- Design the arm that carries one motor of a small racing quadcopter. A hard crash may break it, but it should meet an obstacle before the motor does.
- Datum: the motor's axis at its mounting face; distances inboard toward the hub, z up, in mm.
- Hub socket: a slot 4.2 wide, open above and below from z -12 to -2, with its mouth 61.7 inboard and its floor at 78.6. At z -7 it has a groove 2.2 high and 5.6 across, and M3 cross holes 66 and 74.3 inboard.
- Motor mount: reaches 11 from the axis. Its groove is 4.2 wide with its ceiling at z -7.4, between ears with an M3 hole on the axis at z -16.4.
- The motor is 27.9 across. Its three 1.8 leads must be tied along the arm.
- Loads: 14 N upward at the motor; a momentary 50 N at the tip, end-on or upward.
- 400 a year, also sold singly.

At 400 a year a mould would be slow to pay, so the arm is sintered PA12. It is built lying on its broad face, with the layers running from root to tip.

The socket fixes a blade 4 mm thick but, being open above and below, leaves its depth free. Thrust and an upward knock bend it the deep way, against a strength of 48 MPa. At the socket's own depth of 10 mm, the section drilled for the outer root bolt would have 64 mm³ and, with 88 mm of lever, would yield from a knock of about 35 N, not 50. So the belly slopes from z -12 at the socket's floor to z -16 at 68 mm inboard, and runs on from there to the keel. The drilled section is thus 14.3 mm deep and has 114 mm³: thrust, 14 N x 66 mm, gives 8 MPa, and the knock, 50 N x 88 mm, gives 39 MPa.

The tie slot is 6 mm over all, 36 mm inboard. In the shallower blade, a slot 40 mm long would be weaker still than the root: its inner end would leave two bars about 4 mm deep, which also bend singly, see about 20 MPa under thrust and break from a knock of about 27 N. At the short slot, 50 N x 60 mm on 158 mm³ gives 19 MPa, and the bars' own bending adds under 3.

Outward the blade deepens to 16.6 mm under the motor. Its tip ends about 22 mm beyond the axis, 8 mm past the motor's rim, and a horn rises outside the mount almost to the motor's face. Keel, tip and horn therefore take a blow end-on or from below before the motor does; one from above or from the side can still reach the motor first.

Keys 2 mm high and 0.7 mm proud run in the socket's grooves and keep the arm level while it is bolted. A sloping slot, 2.2 mm wide, lets a cable tie round the upper bar and the leads.

The part in FreeCAD (millimetres):

```python
"""Arm. A blade on edge: its root stops on the fork's floor, and its keel, tip and horn meet an obstacle end-on or from below before the motor does. It is the piece that a crash spends."""

import FreeCAD as App
import Part
from FreeCAD import Vector

M3_HOLE = 3.2
EDGE = 0.4  # lead-in of forks and grooves
HOLE_EDGE = 0.3  # lead-in of the hole at the motor mount
HUB_TOP, HUB_BOTTOM = -2, -12
HUB_MID = (HUB_TOP + HUB_BOTTOM) / 2
FORK_MOUTH = -61.7  # places along an arm count outward from its motor
FORK_FLOOR = -78.6
ROOT_BOLTS = [-66, -74.3]
KEY_H, KEY_OUT = 2, 0.7  # a key on each side of an arm's root runs in a groove of the fork and keeps the arm level
ARM_T = 4
ARM_SEAT = -7.4  # the top edge under the motor mount
ARM_SEAT_FROM = -12
ARM_KEEL = -24
KEEL_FROM, KEEL_TO = -13, 12.7
KEEL_R = (70, 3)  # inner, outer
BELLY = (-68, -16)  # deep already at the outer root bolt, for a knock from below
HORN = (12.7, -0.2)
HORN_R = 0.45
ARM_SHOULDER, SHOULDER_R = (20.7, -12.2), 6
ARM_TIP, TIP_R = (22.5, -15.8), 1.5
ARM_SLOT = [(-37.9, -10.9), (-34.1, -11.6)]  # just long enough for a cable tie: a long slot would leave two weak bars
ARM_SLOT_W = 2.2
EAR_Z = -16.4


def nearest(edges, point):
    return min(edges, key=lambda e: e.CenterOfMass.distanceToPoint(point))


def plate(points, thickness):
    """A plate with its outline in x and z, and its middle at y = 0."""
    outline = [Vector(x, -thickness / 2, z) for x, z in points]
    return Part.Face(Part.makePolygon(outline + outline[:1])).extrude(Vector(0, thickness, 0))


def lead_in(diameter):
    """The chamfer at the mouth of a hole that runs along -z from the origin."""
    return Part.makeCone(diameter / 2, diameter / 2 + HOLE_EDGE, HOLE_EDGE, Vector(0, 0, -HOLE_EDGE))


def both_faces(place, thickness):
    """The two mouths of a hole along y through a wall whose middle is at place."""
    return [App.Placement(place + Vector(0, side * thickness / 2, 0), App.Rotation(Vector(1, 0, 0), -90 * side)) for side in (-1, 1)]


root = FORK_FLOOR
arm = plate([(root, HUB_TOP), (root, HUB_BOTTOM), BELLY, (KEEL_FROM, ARM_KEEL), (KEEL_TO, ARM_KEEL), ARM_TIP, ARM_SHOULDER,
             HORN, (HORN[0], ARM_SEAT), (ARM_SEAT_FROM, ARM_SEAT), (FORK_MOUTH, HUB_TOP)], ARM_T)
for (x, z), radius in (((KEEL_FROM, ARM_KEEL), KEEL_R[0]), ((KEEL_TO, ARM_KEEL), KEEL_R[1]), (ARM_TIP, TIP_R), (ARM_SHOULDER, SHOULDER_R), (HORN, HORN_R)):
    arm = arm.makeFillet(radius, [nearest(arm.Edges, Vector(x, 0, z))])

start, end = [Vector(x, -ARM_T, z) for x, z in ARM_SLOT]
along = (end - start).normalize() * (ARM_SLOT_W / 2)
across = Vector(-along.z, 0, along.x)
slot = Part.Wire([
    Part.LineSegment(start + across, end + across).toShape(),
    Part.Arc(end + across, end + along, end - across).toShape(),
    Part.LineSegment(end - across, start - across).toShape(),
    Part.Arc(start - across, start - along, start + across).toShape(),
])
arm = arm.cut(Part.Face(slot).extrude(Vector(0, 2 * ARM_T, 0)))

root_edges = [e for e in arm.Edges
              if abs(e.CenterOfMass.x - root) < 0.01 and abs(abs(e.CenterOfMass.y) - ARM_T / 2) < 0.01]
arm = arm.makeChamfer(EDGE, root_edges)  # lead-in to the fork

key_low, key_high = HUB_MID - KEY_H / 2, HUB_MID + KEY_H / 2
key = plate([(root + 2 * EDGE, key_low), (FORK_MOUTH - EDGE, key_low), (FORK_MOUTH - EDGE, key_high),
             (root + 2 * EDGE, key_high), (root + EDGE, key_high - EDGE), (root + EDGE, key_low + EDGE)], ARM_T + 2 * KEY_OUT)
arm = arm.fuse(key).removeSplitter()

for x, z in [(s, HUB_MID) for s in ROOT_BOLTS] + [(0, EAR_Z)]:
    arm = arm.cut(Part.makeCylinder(M3_HOLE / 2, 2 * ARM_T, Vector(x, -ARM_T, z), Vector(0, 1, 0)))
for mouth in both_faces(Vector(0, 0, EAR_Z), ARM_T):
    arm = arm.cut(lead_in(M3_HOLE).transformed(mouth.toMatrix()))

result = arm
Part.show(result)
```
